The drop front of a chest is a frame 20 mm thick round a loose panel. This is the upright at each side, 400 a year. Widths are from the frame's outer side edge, depths from its front face.

- The rails above and below are 186 mm apart at the joints. Their moulding starts 39 mm in and is 11 mm wide: a flat 4 mm wide and 2 mm deep, a quarter round of 4 mm radius, and a 3 mm ledge 6 mm deep. It must run on round the corner, where the rails have an inside radius of 5 mm.
- At each joint the rail has holes 20.5 mm deep for two dowels of 6 x 40 mm, 18 and 32 mm in and in the middle of the thickness.
- The panel's edge is 5.8 mm thick, its front 10.1 mm deep, and it ends 40.5 mm in. It must stay free.
- Shut, the frame closes on a seat in the case, 12 mm deep, under its outer 7 mm. The top rail, not this part, should touch it.
- Open and level, 50 N on the top corner acts 224 mm from the lower joint.

With upright grain the frame keeps its height between the rails, so I cut this from a planed mahogany strip. It is 39 mm wide to the moulding and 50 mm over it.

The moulding is the rails' own section, run with the same form cutter and mitred at 45 degrees. Where the mitre begins, the corner is rounded to 5 mm to fill the rails' inside radius. A groove 6 mm wide and 10 mm deep takes the panel with 0.5 mm to spare at its end, and leaves at least 4 mm of wood on each side.

The back of the outer edge is rebated 8 mm wide, down to 11.5 mm thick, which clears the seat by 0.5 mm.

The corner load gives 50 x 224 = 11.2 N m at the lower joint. On a lever of about 8 mm, two dowels pull with 700 N each. Glued 20 mm deep at 6 mm diameter, that is under 2 MPa. The holes are 20.5 mm deep, to leave room for glue.

The model, in OpenSCAD:

```openscad
// Stile, lying along x: y runs in from the front face, and the outer side edge is up, at z = 39.

$fn = 96;

L = 670;
T = 20;  // walls, flap frame and lid rim
LAP = 12;  // left standing outside each corner rebate and the lip
GAP = 1;  // round the flap
ROOM = 0.5;  // where two pieces must not bear
CORNER_R = 5;  // inside corners keep a radius for the router cutter
DOWEL_HOLE = 6.1;
WALL_L = L - 2 * LAP;
INSIDE_L = L - 2 * T;
FIELD_L = 566;
FIELD_H = 186;
MOULD = 11;
QUIRK = 2;
OVOLO = 4;
LEDGE = 3;
GROOVE_Y = 10;
GROOVE_W = 6;
GROOVE_IN = 10;
FLAP_DOWELS = [7, 21];  // from the moulding
FLAP_DOWEL_L = 40;  // the open flap hangs on these
FLAP_DOWEL_DEPTH = FLAP_DOWEL_L / 2 + ROOM;
FLAP_LAP = LAP - ROOM;  // stiles and bottom rail clear the ends' rebates, and the top rail shuts on both
FLAP_L = WALL_L - 2 * GAP;
FLAP_INNER_L = INSIDE_L - 2 * GAP;
STILE_W = (FLAP_L - FIELD_L) / 2;
BOTH = [-1, 1];
EPS = 0.01;  // cutters overlap the faces they open

// Extrudes a (y, z) profile along x, well past both ends
module along_x() {
    rotate([90, 0, 90])
        linear_extrude(2 * L, center = true)
            children();
}

// z = 0 is the outer line of the moulding, which is mitred to the field's side
module blank() {
    translate([0, T, 0])
        rotate([90, 0, 0])
            linear_extrude(T)
                hull() {
                    polygon([
                        [-FIELD_H / 2, STILE_W],
                        [-FIELD_H / 2 + MOULD, -MOULD],
                        [FIELD_H / 2 - MOULD, -MOULD],
                        [FIELD_H / 2, STILE_W],
                    ]);
                    // rounds the corners between the ends and the 45 degree mitres
                    for (s = BOTH)
                        translate([s * (FIELD_H / 2 - CORNER_R), CORNER_R * tan(22.5)])
                            circle(CORNER_R);
                }
}

ovolo_y = QUIRK + OVOLO;
ovolo_z = LEDGE + OVOLO - MOULD;

module moulding() {
    along_x()
        polygon(concat(
            [[-EPS, 0], [-EPS, -MOULD - EPS], [ovolo_y, -MOULD - EPS]],
            [for (a = [270 : -360 / $fn : 180])
                [ovolo_y + OVOLO * cos(a), ovolo_z + OVOLO * sin(a)]],
            [[QUIRK, 0]]
        ));
}

module groove() {
    along_x()
        translate([GROOVE_Y, -MOULD - EPS])
            square([GROOVE_W, GROOVE_IN + EPS]);
}

module rebate() {
    along_x()
        translate([FLAP_LAP, (FLAP_INNER_L - FIELD_L) / 2])
            square([T - FLAP_LAP + EPS, L]);
}

module dowel_holes() {
    for (s = BOTH, z = FLAP_DOWELS)
        translate([s * (FIELD_H / 2 + EPS), T / 2, z])
            rotate([0, -s * 90, 0])
                cylinder(h = FLAP_DOWEL_DEPTH + EPS, d = DOWEL_HOLE);
}

module stile() {
    difference() {
        blank();
        moulding();
        groove();
        rebate();
        dowel_holes();
    }
}

stile();
```
